Link between a robot's shoulder and elbow, beside its centre plane. Datum: shoulder axis x = z = 0, arm upright, centre plane y = 0.
- Shoulder output: face y −90, 140 mm across; M8 threads, twelve at radius 61, six at 43.
- Elbow output at z 700: face y −85, 116 mm across; M8 threads, nine at radius 48, six at 31.
- Peak torques 1,500 and 1,030 N m. Beyond the elbow, 40 kg hang in the centre plane.
- Shoulder buffers, 35 mm, fixed at y −64, z −122, with faces at x −51 and 25: meet them at −62° and 142°.
- Elbow buffers, 30 mm, turn 81 mm from that axis at y −69. With the forearm along +x, one lies above the axis and looks back, its face at x −10; the other lies ahead of the axis and looks down, its face 10 mm below it. Meet them at −77° and 162° from the stretched arm.
- Nine leads arrive through an M32 gland at z 200 and leave at z 508, both on the inner side. They bend to R40.
- The elbow swings past at y −83.
- Zero: an 8 mm pin from the shoulder's housing, at radius 129 and 178° from +x with the arm upright; a 5 mm key from the elbow, 84 mm below its axis with the forearm square to the arm.
- Both outputs are open in the middle, 20 and 17 mm across, with grease behind: seal them, and let the spent grease out through an M10 × 1 plug each.
- Stiffness matters more than weight. 300 a year.

The load hangs beside the arm, so it twists as well as bends: 40 × 9.81 × 0.176 = 69 N m when level. A closed box resists that best, and the leads can run inside it. One cored sand casting gives both.

Ductile iron bends less than half as far as aluminium of the same section, and it bears the blows on the stop lugs.

The arm bows outward to y −235. That leaves about 90 mm between its 8 mm faces behind each window, room for the R40 bends. Seen from the side it narrows from 184 mm at the shoulder to about 100, and ends 136 wide.

Each hub is an open bowl with three spokes, so every screw is reached from outside. With 29 kN a screw and a friction of 0.12, the shoulder grips 29 × 0.12 × (12 × 61 + 6 × 43) = 3,450 N m and the elbow 2,150, both about twice the peak.

The stop lugs are cast on. The front shoulder lug stands 66 mm out of the arm, and with straight sides the pattern would tear the sand. So all three lugs and the ear under the rear one have 1° of draft, and narrow toward the centre plane. The struck faces are in place at the buffers' middles; at the buffers' edges they lie up to 0.3 mm off, which the buffers take up. The ear reaches under the whole rear lug, so that both leave the same half of the mould.

CAD program (FreeCAD, mm):

```python
"""Upper arm."""

import math
import FreeCAD as App
import Part
from FreeCAD import Vector

SHOULDER_AT = (130, 420)  # J2: out from J1, above the floor
UPPER_ARM = 700  # J2 to J3
J2_RANGE = (-60, 140)  # from upright
J3_RANGE = (-75, 160)  # from the stretched arm
OVERRUN = 2  # from the end of a range to its stop
STOCK = 3  # on cast faces that are machined
LEAD_IN = 0.5  # chamfer at every seat
ZERO_PIN, ZERO_KEY = 8, 5  # a diamond pin and a key set each axis to its zero
PITCH = {3: 0.5, 4: 0.7, 5: 0.8, 6: 1, 8: 1.25, 10: 1.5, 12: 1.75}
TAP_DRILL = {3: 2.5, 4: 3.3, 5: 4.2, 6: 5, 8: 6.8, 10: 8.5, 12: 10.2}
CLEAR = {3: 3.4, 4: 4.5, 5: 5.5, 6: 6.6, 8: 9, 10: 11, 12: 13.5}
SINK = {3: 6, 4: 8, 5: 10, 6: 11, 8: 14, 10: 18, 12: 20}
DRILL_POINT = 140


def polar(radius, angle, centre=(0, 0)):
    return centre[0] + radius * math.cos(math.radians(angle)), centre[1] + radius * math.sin(math.radians(angle))


def ring(pcd, count, start=0, centre=(0, 0)):
    return [polar(pcd / 2, start + 360 * k / count, centre) for k in range(count)]


def swung(spots, angle, centre=(0, 0)):
    return [polar(math.hypot(u, v), math.degrees(math.atan2(v, u)) + angle, centre) for u, v in spots]


def spun(profile):
    """A solid of revolution about z from (diameter, z) corners."""
    points = [Vector(d / 2, 0, z) for d, z in profile]
    return Part.Face(Part.makePolygon(points + points[:1])).revolve(Vector(0, 0, 0), Vector(0, 0, 1), 360)


def placed(shape, way, level, spots):
    """Copies on the face at that level, with z looking out of it; spots hold x and z."""
    turn = App.Rotation(Vector(1, 0, 0), -90 if way == "+Y" else 90)
    return [shape.transformed(App.Placement(Vector(x, level, z), turn).toMatrix()) for x, z in spots]


def holes(way, level, spots, d, depth, sink=None):
    """Through holes, depth below level; sink is a counterbore (diameter, height) above it."""
    top = [(0, sink[1]), sink, (sink[0], 0), (d, 0)] if sink else [(0, 0), (d, 0)]
    return placed(spun([*top, (d, -depth), (0, -depth)]), way, level, spots)


def tapped(way, level, spots, size, depth):
    """Blind tapped holes."""
    drill, drill_depth = TAP_DRILL[size], depth + 2.5 * PITCH[size]
    tip = drill_depth + drill / 2 / math.tan(math.radians(DRILL_POINT / 2))
    return placed(spun([(0, 0), (size, 0), (size, -depth), (drill, -depth), (drill, -drill_depth), (0, -tip)]), way, level, spots)


def seat(way, level, spot, d, depth):
    """A bore with a lead-in."""
    return placed(spun([(0, 0), (d + 2 * LEAD_IN, 0), (d, -LEAD_IN), (d, -depth), (0, -depth)]), way, level, [spot])


def flat(way, level, spots, size, height=STOCK + 1):
    """A milled face, round (diameter,) or oblong (length, width); all within height above it is taken away."""
    if len(size) == 1:
        cutter = Part.makeCylinder(size[0] / 2, height)
    else:
        cutter = Part.makeBox(size[0], size[1], height, Vector(-size[0] / 2, -size[1] / 2, 0))
    return placed(cutter, way, level, spots)


def groove(way, level, spot, d, width=3, depth=1.5):
    """A face groove for an O-ring."""
    return placed(spun([(d - width, 0), (d + width, 0), (d + width, -depth), (d - width, -depth)]), way, level, [spot])


def at_y(y, spot):
    """The point (x, z) at that y."""
    return Vector(spot[0], y, spot[1])


def arc(a, b, c):
    return Part.Arc(a, b, c).toShape()


def line(a, b):
    return Part.LineSegment(a, b).toShape()


def hull(y, *circles):
    """The outline round two circles, each (centre, radius)."""
    (a, ra), (b, rb) = circles
    heading = math.degrees(math.atan2(b[1] - a[1], b[0] - a[0]))
    side = math.degrees(math.acos((ra - rb) / math.dist(a, b)))
    a1, a2, a3 = [at_y(y, polar(ra, heading + turn, a)) for turn in (side, 180, -side)]
    b1, b2, b3 = [at_y(y, polar(rb, heading + turn, b)) for turn in (-side, 0, side)]
    return Part.Wire([arc(a1, a2, a3), line(a3, b1), arc(b1, b2, b3), line(b3, a1)])


def output_spots(bolts, turn=0, centre=(0, 0)):
    return [polar(radius, turn + group + angle, centre) for radius, angles in bolts for group in (0, 120, 240) for angle in angles]


# reducers: output face above the seat, output diameter, output bolts as (radius, angles within each of three groups) ...
RV_J2_HEIGHT, RV_J2_OUTPUT, RV_J2_BOLTS = 62, 140, ((61, (-27, -9, 9, 27)), (43, (-14, 14)))
RV_J3_HEIGHT, RV_J3_OUTPUT, RV_J3_BOLTS = 52, 116, ((48, (-27, 0, 27)), (31, (-17, 17)))
J2_BUFFER = (35, 25, 8, 10)
J3_BUFFER = (30, 30, 8, 10)
PLUG = (10, 8, 14, 3)  # DIN 908 M10 x 1: thread, length, collar, collar height
HUB_GROOVE = 32
J2_SEAT_Y = -28
POST_BUFFER, POST_SEATS = (-64, 298), (104, 130)
J2_ZERO = (129, 178)  # radius and angle of the pin holes, with the arm upright
HUB_R, TIP_R, FLANK_R = 92, 68, 2050
ARM_PARTING, ARM_WALL, ARM_EDGE = -75, 8, 4
OUTER_FACE = [(-119, -HUB_R - 2), (-235, 330), (-111, UPPER_ARM + TIP_R + 2)]  # (y, z) on its arc
INNER_FACE = [(-88, -HUB_R - 2), (-118, 350), (-78, UPPER_ARM + TIP_R + 2)]
ARM_ROOM = (108, 586)
J2_FACE = J2_SEAT_Y - RV_J2_HEIGHT
J3_SEAT_Y = -33
J3_FACE = J3_SEAT_Y - RV_J3_HEIGHT
ARM_PILOT = 4
SHOULDER_POCKET = [(-116, 79, 75, 10.5), (-215, 87, 58, 76)]  # y, radius at the hub, radius and distance of the far end
ELBOW_POCKET = [(-106, 57, 52, 17.5), (-135, 59, 43, 56), (-200, 62, 39, 81)]
SPOKE, SPOKE_NODE, SPOKE_RISE = 11, 17, (11, 26)
ARM_PLATE = (74, 28, 3, 50)  # length, width, thickness, between screws
ARM_PLATES = [(-223, 166), (-210, 552)]  # y, z
WINDOW_Y, WINDOW_Z, WINDOW_D = -106, (200, 508), 50
HARNESS_PLATE = (70, 2, 60)  # diameter, thickness, bolt circle
J3_AT = (0, UPPER_ARM)
J3_STOP = (66, 96, 20, 27, 7)  # block on the reducer's case: inner radius, reach and place of its ends, height, screws sunk by
J2_LUG_Y, J3_LUG_Y, EAR_Y = -46, -56, (-88, -110)  # tops of the cast stop lugs; faces of the ear that carries the rear one
LUG_DRAFT, J3_BUFFER_Y = 1, -69  # draft of lugs and ear, which narrow toward +y; middle of the J3 buffers


def j2_lug(side):
    """Corners of the rear (-1) or front (1) stop lug. At the end of the overrun its face, tilted by the draft, meets the middle of its buffer."""
    end = (side + 1) // 2
    x, z = POST_SEATS[end] + side * J2_BUFFER[1] - SHOULDER_AT[0], POST_BUFFER[1] - SHOULDER_AT[1]
    inner, outer = (x, z + 17), (x, z - 16)
    return swung([inner, outer, *swung([outer], 11 * side), *swung([inner], 20 * side)][::side], J2_RANGE[end] + side * OVERRUN)


J2_LUGS = [j2_lug(side) for side in (-1, 1)]
J2_EAR = [polar(76, 150), *J2_LUGS[0][:3], polar(76, 205)]  # under the whole lug
J3_STRIKE, J3_LUG_RADII = J3_STOP[2] - J3_BUFFER[1], (J3_STOP[0] + 2, J3_STOP[1])
J3_LUG = [*swung([(J3_STRIKE, r) for r in J3_LUG_RADII], 90 - J3_RANGE[0] + OVERRUN, J3_AT), *swung([(r, J3_STRIKE) for r in J3_LUG_RADII[::-1]], 90 - J3_RANGE[1] - OVERRUN, J3_AT)]
J3_LUG_FOOT = (polar(80, 272.5, J3_AT), -87, 24)  # middle, top, radius
J2_LEVEL, J3_LEVEL = J2_FACE + ARM_PILOT, J3_FACE + ARM_PILOT
NODE_FACES = [rows[0][0] - SPOKE_RISE[0] + 2 for rows in (SHOULDER_POCKET, ELBOW_POCKET)]

ARM_J2_FACE = flat("+Y", J2_LEVEL, [(0, 0)], (170,))
ARM_J3_FACE = flat("+Y", J3_LEVEL, [J3_AT], (132,), 6)
ARM_TIP_FACE = flat("+Y", J3_LEVEL, [(0, UPPER_ARM + 40)], (148, 80), 6)
ARM_J2_SEAT = seat("+Y", J2_LEVEL, (0, 0), RV_J2_OUTPUT, ARM_PILOT)
ARM_J3_SEAT = seat("+Y", J3_LEVEL, J3_AT, RV_J3_OUTPUT, ARM_PILOT)
ARM_GROOVES = [groove("+Y", level, spot, HUB_GROOVE) for level, spot in ((J2_FACE, (0, 0)), (J3_FACE, J3_AT))]
ARM_OUTLETS = [holes("-Y", y, [spot], PLUG[0], level - y, (18, 3)) for y, level, spot in zip(NODE_FACES, (J2_FACE, J3_FACE), ((0, 0), J3_AT))]  # where the spokes meet
ARM_J2_ZERO = holes("+Y", J2_LUG_Y, [polar(*J2_ZERO)], ZERO_PIN, J2_LUG_Y - EAR_Y[1])
ARM_J3_ZERO = flat("+Y", J3_LUG_Y - 3, [(0, UPPER_ARM - sum(J3_LUG_RADII) / 2)], (ZERO_KEY, 34), 4)  # with the forearm square to the arm
ARM_WINDOWS = flat("+Y", WINDOW_Y, [(0, z) for z in WINDOW_Z], (78,))
ARM_WINDOW_HOLES = tapped("+Y", WINDOW_Y, [spot for z in WINDOW_Z for spot in ring(HARNESS_PLATE[2], 4, 45, (0, z))], 4, 8)
ARM_J2_HOLES = holes("-Y", J2_FACE - 17, output_spots(RV_J2_BOLTS, 90), CLEAR[8], 17, (SINK[8], 11))
ARM_J3_HOLES = holes("-Y", J3_FACE - 14, output_spots(RV_J3_BOLTS, 30, J3_AT), CLEAR[8], 14, (SINK[8], 9))  # their screws grip 2,150 N m
ARM_PADS = [flat("-Y", y, [(0, z)], (ARM_PLATE[0] + 8, ARM_PLATE[1] + 8)) for y, z in ARM_PLATES]
ARM_PAD_HOLES = [holes("-Y", y, [(-ARM_PLATE[3] / 2, z), (ARM_PLATE[3] / 2, z)], 5, 17) for y, z in ARM_PLATES]


def arm_plan(y, inset=0):
    """The arm seen along its axes: two hubs, joined by hollow flanks that touch both."""
    a, b = FLANK_R + HUB_R, FLANK_R + TIP_R
    waist = (a * a - b * b + UPPER_ARM ** 2) / (2 * UPPER_ARM)
    out = math.sqrt(a * a - waist * waist)
    low = polar(HUB_R - inset, math.degrees(math.atan2(waist, out)))
    high = polar(TIP_R - inset, math.degrees(math.atan2(waist - UPPER_ARM, out)), J3_AT)
    right_low, right_high = at_y(y, low), at_y(y, high)
    left_low, left_high = at_y(y, (-low[0], low[1])), at_y(y, (-high[0], high[1]))
    return Part.Wire([
        arc(left_low, at_y(y, (0, inset - HUB_R)), right_low),
        arc(right_low, at_y(y, (out - FLANK_R - inset, waist)), right_high),
        arc(right_high, at_y(y, (0, UPPER_ARM + TIP_R - inset)), left_high),
        arc(left_high, at_y(y, (FLANK_R + inset - out, waist)), left_low),
    ])


def arm_bow(inset=0):
    """The arm seen from the front: the room between its bowed outer and inner faces."""
    outer = [Vector(-2 * HUB_R, y + inset, z) for y, z in OUTER_FACE]
    inner = [Vector(-2 * HUB_R, y - inset, z) for y, z in INNER_FACE]
    bow = Part.Wire([arc(*outer), line(outer[2], inner[2]), arc(*inner[::-1]), line(inner[0], outer[0])])
    return Part.Face(bow).extrude(Vector(4 * HUB_R, 0, 0))


def bowl(rows, centre, toward, wall=0):
    outlines = [hull(y, (centre, r + wall), ((0, centre[1] + toward * far), end + wall)) for y, r, end, far in rows]
    return Part.makeLoft(outlines, True, True)


def star(y, centre, reach, first_spoke, inset=0):
    """Outline of three spokes, with rounded corners where they meet."""
    half = SPOKE / 2 - inset
    node = (SPOKE / 2 + SPOKE_NODE) / math.sin(math.radians(60))  # to the middles of the roundings
    foot = node / 2
    angles = [first_spoke + 120 * k for k in range(3)]
    corners = [(foot, -half), (reach - inset, -half), (reach - inset, half), (foot, half)]
    spokes = [[at_y(y, spot) for spot in swung(corners, angle, centre)] for angle in angles]
    edges = []
    for k, angle in enumerate(angles):
        edges += [line(a, b) for a, b in zip(spokes[k], spokes[k][1:])]
        middle = at_y(y, polar(node - SPOKE_NODE - inset, angle + 60, centre))
        edges.append(arc(spokes[k][3], middle, spokes[(k + 1) % 3][0]))
    return Part.Wire(edges)


def hub_pocket(rows, centre, toward, first_spoke):
    """The egg-shaped bowl in a hub, less the three spokes that stand in it."""
    floor, reach = rows[0][0], rows[0][1] + 25
    height = SPOKE_RISE[1] + 4
    spokes = Part.makeLoft([
        star(floor + 1, centre, reach, first_spoke),
        star(floor + 1 - height, centre, reach, first_spoke, height * math.tan(math.radians(4))),
    ], True, True)
    above = spun([(0, SPOKE_RISE[0]), (2 * SPOKE_NODE, SPOKE_RISE[0]), (2 * reach + 4, SPOKE_RISE[1]), (2 * reach + 4, 50), (0, 50)])
    spokes = spokes.cut(placed(above, "-Y", floor, [centre])[0])
    return bowl(rows, centre, toward).cut(spokes)


def rounded(corners, radius, y, grow=0):
    """A convex outline with rounded corners, grown all round."""
    points = [at_y(y, corner) for corner in corners]
    arcs = []
    for before, corner, after in zip(points[-1:] + points[:-1], points, points[1:] + points[:1]):
        back, on = (before - corner).normalize(), (after - corner).normalize()
        inward = (back + on).normalize()
        half = back.getAngle(on) / 2
        centre = corner + inward * (radius / math.sin(half))
        start, end = [centre + (corner + way * (radius / math.tan(half)) - centre) * ((radius + grow) / radius) for way in (back, on)]
        arcs.append((start, centre - inward * (radius + grow), end))
    edges = []
    for this, following in zip(arcs, arcs[1:] + arcs[:1]):
        edges += [arc(*this), line(this[2], following[0])]
    return Part.Wire(edges)


def drafted(corners, radius, true_y, top, root, grow=0):
    """A cast lug that is true to size at true_y."""
    slope = math.tan(math.radians(LUG_DRAFT))
    return Part.makeLoft([rounded(corners, radius, y, grow + (true_y - y) * slope) for y in (top, root)], True, True)


def boss(root_radius, top_radius, height, top, spot):
    return Part.makeCone(root_radius, top_radius, height, at_y(top - height, spot), Vector(0, 1, 0))


def upper_arm_outside():
    plan = Part.makeLoft([arm_plan(ARM_PARTING), arm_plan(ARM_PARTING - 170, 170 * math.tan(math.radians(1)))], True, True)
    arm = plan.common(arm_bow()).Solids[0]
    for bowed in (0, 1):
        largest = sorted(arm.Faces, key=lambda f: f.Area)[-2:]
        arm = arm.makeFillet(ARM_EDGE, sorted(largest, key=lambda f: f.CenterOfMass.y)[bowed].Edges)

    extras = [
        drafted(J2_EAR, 5, EAR_Y[0], EAR_Y[0], EAR_Y[1], 1.5),
        boss(J3_LUG_FOOT[2] + 2, J3_LUG_FOOT[2], 20, J3_LUG_FOOT[1], J3_LUG_FOOT[0]),
        # true to size at the buffers' middles
        drafted(J2_LUGS[0], 2, POST_BUFFER[0], J2_LUG_Y, -90),
        drafted(J2_LUGS[1], 2, POST_BUFFER[0], J2_LUG_Y, -118),
        drafted(J3_LUG, 2, J3_BUFFER_Y, J3_LUG_Y, -88),
    ]
    for level, spot, d in ((J2_LEVEL, (0, 0), RV_J2_OUTPUT + 18), (J3_LEVEL, J3_AT, RV_J3_OUTPUT + 13)):
        extras.append(boss(d / 2 + 1, d / 2, 28, level + STOCK, spot))  # machined pads
    for z in WINDOW_Z:
        extras.append(boss(HARNESS_PLATE[0] / 2 + 3, HARNESS_PLATE[0] / 2 + 1, 17, WINDOW_Y + STOCK, (0, z)))
    half, radius = (ARM_PLATE[0] - ARM_PLATE[1]) / 2, (ARM_PLATE[1] + 3) / 2
    for y, z in ARM_PLATES:
        end_radius = radius - (13 + STOCK) * math.tan(math.radians(5))
        extras.append(Part.makeLoft([hull(level, ((-half, z), r), ((half, z), r)) for level, r in ((y + 13, radius), (y - STOCK, end_radius))], True, True))
    for extra in extras:
        arm = arm.fuse(extra)
    arm = arm.removeSplitter()

    for pocket in (hub_pocket(SHOULDER_POCKET, (0, 0), 1, 30), hub_pocket(ELBOW_POCKET, J3_AT, -1, 90)):
        arm = arm.cut(pocket)
    return arm


def upper_arm_room():
    room = Part.Face(arm_plan(ARM_PARTING, ARM_WALL + 2)).extrude(Vector(0, -170, 0))
    room = room.common(arm_bow(ARM_WALL))
    room = room.common(Part.makeBox(2 * HUB_R, 600, ARM_ROOM[1] - ARM_ROOM[0], Vector(-HUB_R, -300, ARM_ROOM[0]))).Solids[0]
    room = room.makeFillet(7, room.Edges)
    for rows, centre, toward in ((SHOULDER_POCKET, (0, 0), 1), (ELBOW_POCKET, J3_AT, -1)):
        room = room.cut(bowl([(ARM_PARTING, *rows[0][1:]), *rows], centre, toward, ARM_WALL + 4))
    for z in WINDOW_Z:
        room = room.fuse(Part.makeCylinder(WINDOW_D / 2, 40, Vector(0, WINDOW_Y + STOCK + 2 - 40, z), Vector(0, 1, 0)))
    return room.removeSplitter()


arm = upper_arm_outside().cut(upper_arm_room())
for cutters in (ARM_J2_FACE, ARM_J3_FACE, ARM_TIP_FACE, ARM_J2_SEAT, ARM_J3_SEAT, *ARM_GROOVES, ARM_J2_ZERO, ARM_J3_ZERO, ARM_WINDOWS, ARM_WINDOW_HOLES,
                ARM_J2_HOLES, ARM_J3_HOLES, *ARM_OUTLETS, *ARM_PADS, *ARM_PAD_HOLES):
    arm = arm.cut(cutters)

result = arm.removeSplitter()
Part.show(result)
```
